Wearers of an exoskeleton close the thigh cuff with a flat strap held by hook and loop. Weak or gloved fingers can't get hold of it, so it needs a grip.

- The strap is 50 mm high and 2 mm thick. Its free end is at 52 mm and its closure tape, 30 mm high, runs from 62 to 289 mm, measured forward round the right thigh from the middle of the outer side.
- Between 54 and 210 mm its outer face is free. The strap slopes down by about 1 mm in 28 as far as 135 mm, and by about 1 mm in 10 from there.
- The grip must take three fingertips, lie flat when let go, and not stick out past the strap's edges.
- Load: a hand pull of 100 N.
- One for each right cuff, 40 a year.

A flap of the same sort of 2 mm fabric is enough: cut flat, laid on the strap's outer face and sewn along one line.

It runs from 54 to 122 mm. The stitches are at 60 mm, which leaves 62 mm loose, long enough for fingertips to go right under. The edge by the seam is only 6 mm away, so it is cut hot to keep it from fraying.

The flap is 49 mm high and slanted by 2.5 mm over its length, like the strap beneath, so its edges don't stand out. Corners of 2 mm radius keep it from catching. The seam is 43 mm long, so 100 N loads it with 2.3 N/mm.

Hook and loop peels from its end, so the seam lies just before the tape begins. Sewn on further forward, at 145 mm, the flap would help to pull the strap tight but not to open it: between the seam and the free end would lie 83 mm of tape. That is 25 cm², which at 7 N/cm² in shear holds 175 N against a pull of 100 N.

As far as 116 mm the strap bends round the thigh with a radius of 58 mm, and fabric that stays straight would stand off it by up to 27 mm. A 10 mm square of hook and loop under the flap, 15 mm in from its loose edge, holds it flat and leaves a tip to lift. Closed, the square is 2 mm thick and raises the flap by that much there. It is bought tape and isn't drawn. Its hook half is sewn to the flap before the flap goes on the strap.

Two things are asked of the strap's designer: the loop half, sewn to the strap's outer face from 97 to 107 mm at mid-height, and a hot-cut free end, as that is only 8 mm from the stitches.

The model, in CadQuery:

```python
"""Cuff tab right, as it lies on the closed strap: drawn for the left thigh, then mirrored.
Z counts up the thigh from the hip's axis. From the middle of the outer side, Y points backward and X toward the thigh."""

from math import cos, pi, sin
import cadquery as cq

STITCH_D, STITCH_DEPTH = 1, 0.2
WEBBING_T = 2
CUFF_TAPE_T = 1

# The girth runs over the tapes: straight, then round a quarter bend, then straight across the opening.
STRAIGHT, BEND_R = 25, 58
BEND_X = 2 * CUFF_TAPE_T + WEBBING_T / 2 - BEND_R
MIDDLE_R = BEND_R + WEBBING_T  # the middle of the tab


def flat(s):
    """Length along the middle of the tab at s along the girth."""
    bend = min((s - STRAIGHT) / BEND_R, pi / 2)
    return s + bend * (MIDDLE_R - BEND_R)


def laid(x, z, lift=0):
    """A point of the flat tab, laid round the bend, `lift` outside its middle."""
    angle = min((x - STRAIGHT) / MIDDLE_R, pi / 2)
    beyond = x - STRAIGHT - angle * MIDDLE_R
    r = MIDDLE_R + lift
    return cq.Vector(BEND_X + r * cos(angle) - beyond, -STRAIGHT - r * sin(angle), z)


def knife(outline):
    """The face that the cut along this outline leaves."""
    faces, reach = [], WEBBING_T / 2 + 0.5
    for edge in outline.Edges():
        count = max(int(edge.Length() / 5), 6)
        points = [edge.positionAt(k / count) for k in range(count + 1)]
        rails = [
            cq.Edge.makeSpline(
                [laid(p.x, p.y, lift) for p in points],
                parameters=[float(k) for k in range(count + 1)],
            )
            for lift in (-reach, reach)
        ]
        faces.append(cq.Face.makeRuledSurface(*rails))
    return cq.Shell.makeShell(faces)


# A bent band of webbing, larger than the tab all round
outer, inner = MIDDLE_R + WEBBING_T / 2, MIDDLE_R - WEBBING_T / 2
end = BEND_X - 8
band = (
    cq.Workplane("XY", origin=(0, 0, -206))
    .moveTo(BEND_X + outer, -STRAIGHT)
    .threePointArc(
        (BEND_X + outer * cos(pi / 4), -STRAIGHT - outer * sin(pi / 4)),
        (BEND_X, -STRAIGHT - outer),
    )
    .lineTo(end, -STRAIGHT - outer)
    .lineTo(end, -STRAIGHT - inner)
    .lineTo(BEND_X, -STRAIGHT - inner)
    .threePointArc(
        (BEND_X + inner * cos(pi / 4), -STRAIGHT - inner * sin(pi / 4)),
        (BEND_X + inner, -STRAIGHT),
    )
    .close()
    .extrude(55.5)
)

# Sewn on just before the closure tape begins, so that it peels the strap from its end. The square of hook tape under its loose end isn't drawn.
corners = ((54, -201.5), (122, -204), (122, -155), (54, -152.5))
outline = cq.Wire.makePolygon([cq.Vector(flat(s), z, 0) for s, z in corners], close=True)
outline = outline.fillet2D(2, outline.Vertices())
pieces = band.val().split(knife(outline)).Solids()
sheet = min(pieces, key=lambda piece: piece.BoundingBox().zlen)

# the thread draws a furrow
furrow = (
    cq.Workplane("XY", origin=laid(flat(60), -199, WEBBING_T / 2 + STITCH_D / 2 - STITCH_DEPTH).toTuple())
    .circle(STITCH_D / 2)
    .extrude(199 - 156)
)

result = cq.Workplane(obj=sheet).cut(furrow).mirror("YZ")
```
